Design the guard over the track and belt on each side of a pool cleaning robot; it also holds the brushes that sweep beside the track. Heights are from the floor, lengths from the middle of the side, and depths outward from the robot's centre plane, in mm: two 9.95 mm axles, tapped M5, end at depth 194 (±154.5, height 52); a steel frame with M5 threads behind it has its face at 191.5 (±90, height 112); a turning shaft ends at 193.2 (0, height 74); screw heads on the frame reach 195.2 (±60.6, height 74, and 98, height 38); and the dome's edge passes above at height 122. Two brush blocks, 84.5 × 14 × 5, lie end to end at height 28, held to a tapped steel strip behind them, 140 × 12 × 4, by three M4 screws at −58, 0 and 58, and the robot rubs along pool walls at 13 m/min; 2,400 are needed a year.

A shallow pan does the job: ABS, injection moulded, 2.5 mm thick. Its face lies at depth 198, so its inside clears the frame's screw heads by 0.3 mm and the turning shaft by 2.3 mm.

The rim stops at 189. Only the top wall runs on to 179, at height 121, and closes the gap under the dome.

Four screws hold it. At the axles, sockets 10.15 mm high go over the ends and locate the cover in height. Round ones would be too tight: they would have 0.2 mm of play, and over the 309 mm between them ABS grows 0.2 mm more than steel for every 10 °C. So both sockets are 11 mm long along the side, and their 5.5 mm screw holes 6.3 mm. The 10.4 mm recesses round the screw heads are 11 mm long too, or the 9.5 mm heads would stop the cover before the sockets do. Along the side, the screws at the frame centre it. At the frame, bosses reach in to the steel. At all four, the screw head clamps 2.5 mm of plastic against metal, so the pan isn't bent when the screws are tightened.

The screw heads at the axles stand out beyond the face. They are 3.7 mm high and reach 200.2, 0.2 mm more than bosses of 2 mm round them would, and steel would rub along the pool wall. So these bosses rise 3 mm above the face, which sinks the heads by 0.8 mm.

The brush holder is a pocket, 171 mm long and open at the bottom. Both blocks go in from below, and their bristles come out under the edge, which ends 21 mm above the floor. Outside the pan, the holder tapers outward by 0.6°. Inside, the same taper would hook the mould's core by 0.07 mm, so there the outer faces of its walls lean 0.6° the other way, and the walls thin toward the rim. Five low ribs run along the face.

The model, in build123d:

```python
"""Side cover. x runs along the side from its middle, y up from the floor, z outward; z = 0 is the outer face, at depth 198."""

import functools
import math
from build123d import *

DRAFT = 0.6  # degrees
ROOT_R = 0.8
SEAT_R = 0.5
CLEAR = 4.5
AXLE_Y, AXLE_Z = 154.5, 52
AXLE_D = 10  # nominal; the axles measure 9.95
AXLE_END = 194
POST_END = 189.5
POST_Y = 90
POST_Z = 112
FRAME_T = 2
FRAME_X = POST_END + FRAME_T
COVER_X, COVER_RIM_X, COVER_TOP_X, COVER_T = 198, 189, 179, 2.5
COVER_LOW, COVER_HIGH, COVER_END, COVER_SHOULDER, COVER_HOOD = 21, 121, 196, 80, 152
RIBS = ((41, 178), (56.5, 184), (72, 178), (88, 156), (104, 116))  # height, half length
RIB_R, RIB_TIP = 1.7, 10  # each runs out to a point
BRUSH_SCREWS, BRUSH_Z, BRUSH_PANEL = (-58, 0, 58), 28, (175, 20)


def pin(d, z0, z1, x=0, y=0, draft=DRAFT):
    """A boss or core pin, d across at z0, that tapers toward z1."""
    at = Plane((x, y, z0), z_dir=(0, 0, z1 - z0))
    tip = d / 2 - abs(z1 - z0) * math.tan(math.radians(draft))
    return Solid.make_cone(d / 2, tip, abs(z1 - z0), at) if draft else Solid.make_cylinder(d / 2, abs(z1 - z0), at)


def bore(d, z0, z1, x=0, y=0):
    return pin(d, z0, z1, x, y, 0)


def pad(length, width, r, z0, z1, x=0, y=0, draft=DRAFT):
    """A pad, rib or pocket with round corners, of that size at z0, that tapers toward z1."""
    less = abs(z1 - z0) * math.tan(math.radians(draft))
    with BuildPart() as part:
        for z, inset in ((z0, 0), (z1, less)):
            with BuildSketch(Plane((x, y, z))):
                if r:
                    RectangleRounded(length - 2 * inset, width - 2 * inset, max(r - inset, r / 2))
                else:
                    Rectangle(length - 2 * inset, width - 2 * inset)
        loft(ruled=True)
    return part.part


def edges_at(shape, z):
    """Those that lie in that level."""
    return shape.edges().filter_by(lambda e: all(abs((e @ t).Z - z) < 0.001 for t in (0, 0.3, 0.6)))


def rounded_end(shape, z, r):
    """A pad or pocket with the edges of its end at z rounded."""
    with BuildPart() as part:
        add(shape)
        fillet(edges_at(part, z), r)
    return part.part


def cover_outline(inset=0, z=0):
    with BuildSketch(Plane.XY.offset(z)) as outline:
        with BuildLine():
            brow, nose = (183, 83), (COVER_END - 1, AXLE_Z - 5)
            for s in (-1, 1):
                top = TangentArc((s * COVER_SHOULDER, COVER_HIGH), (s * brow[0], brow[1]), tangent=(s, 0))
                tip = TangentArc(top @ 1, (s * nose[0], nose[1]), tangent=top % 1)
                run = (tip @ 1).Y - COVER_LOW
                turn = math.acos(abs((tip % 1).X))
                TangentArc(tip @ 1, ((tip @ 1).X - s * run / math.tan(turn / 2), COVER_LOW), tangent=tip % 1)
            ends = (tip @ 1).X - run / math.tan(turn / 2)
            Line((-ends, COVER_LOW), (ends, COVER_LOW))
            Line((-COVER_SHOULDER, COVER_HIGH), (COVER_SHOULDER, COVER_HIGH))
        make_face()
        if inset:
            offset(amount=-inset)
    return outline.sketch


@functools.cache
def cover_body(inset):
    """The pan's outside as a solid block, or with inset the room behind a wall that thick; z = 0 is the pan's outer face."""
    depth = COVER_X - COVER_TOP_X
    with BuildPart() as pan:
        loft([cover_outline(inset + (z + depth) / 40, z) for z in (-depth, -inset)], ruled=True)
        fillet(pan.faces().sort_by(Axis.Z)[-1].edges(), 8 - inset)
    return pan.part


def cover_back():
    """The room behind the cover's rim: only the top wall runs on under the dome."""
    rim, top = COVER_RIM_X - COVER_X, COVER_TOP_X - COVER_X
    return pad(600, 400, 0, rim, top - 40, draft=0) - pad(2 * COVER_HOOD, 50, 0, rim, top, 0, COVER_HIGH + 5, 10)


rim, under = COVER_RIM_X - COVER_X, -COVER_T
axles, posts = ([(s * u, v) for s in (-1, 1)] for u, v in ((AXLE_Y, AXLE_Z), (POST_Y, POST_Z)))
frame = FRAME_X - COVER_X
panel_v = COVER_LOW + BRUSH_PANEL[1] / 2
with BuildPart() as cover:
    add(cover_body(0))
    add(cover_body(COVER_T), mode=Mode.SUBTRACT)
    add(cover_back(), mode=Mode.SUBTRACT)
    for v, half in RIBS:
        with BuildSketch(Plane((0, v, -0.3))):
            with BuildLine():
                Line((RIB_TIP - half, RIB_R), (half - RIB_TIP, RIB_R))
                for s in (-1, 1):
                    TangentArc((s * (half - RIB_TIP), RIB_R), (s * (half + 1), 0), tangent=(s, 0))
                Line((-half - 1, 0), (half + 1, 0))
            make_face()
        revolve(axis=Axis((0, v, -0.3), (1, 0, 0)), revolution_arc=180)
    add(pad(*BRUSH_PANEL, 1, rim, 1.5, 0, panel_v) - cover_body(1))  # the brush holder's outside, which tapers outward
    add(pad(*BRUSH_PANEL, 1, 0, rim, 0, panel_v) & cover_body(1))  # its walls inside the pan, which thin toward the rim
    fillet(cover.edges(Select.NEW).filter_by(lambda e: (e @ 0.5).Z < under + 0.001 and cover_body(COVER_T - 0.1).is_inside(e @ 0.5)), ROOT_R)  # on the inside
    add(rounded_end(pad(BRUSH_PANEL[0] - 4, BRUSH_PANEL[1], 0, rim - 1, under + 1.5, 0, panel_v - 2), under + 1.5, SEAT_R), mode=Mode.SUBTRACT)
    for u, v in axles:
        add([pin(15, under, 3, u, v, 3), pin(15.5, under, frame + 0.1, u, v)])  # the outer one stands 0.8 beyond the screw's head
        add(pin(AXLE_D + 1.6, frame, frame + 1.5, u, v, 30), mode=Mode.SUBTRACT)
        # Socket, screw hole and recess are longer along the side, where ABS grows more than steel.
        add([pad(11, AXLE_D + 0.15, AXLE_D / 2, rim, AXLE_END - COVER_X, u, v, 0), pad(6.3, 5.5, 2.7, rim, 0, u, v, 0), pad(11, 10.4, 5.1, AXLE_END + COVER_T - COVER_X, 4, u, v, 0)], mode=Mode.SUBTRACT)
    for u, v in posts:
        add(pin(15, under, frame, u, v) & cover_body(1))
        add([bore(5.5, rim, 0, u, v), pin(11.6, 1, frame + COVER_T, u, v)], mode=Mode.SUBTRACT)
    for u in BRUSH_SCREWS:
        add(bore(CLEAR, rim, 2, u, BRUSH_Z), mode=Mode.SUBTRACT)
        add(Solid.make_cone(CLEAR / 2, 4.6, 4.6 - CLEAR / 2, Plane((u, BRUSH_Z, 1.5 - 4.6 + CLEAR / 2))), mode=Mode.SUBTRACT)

result = cover.part
```
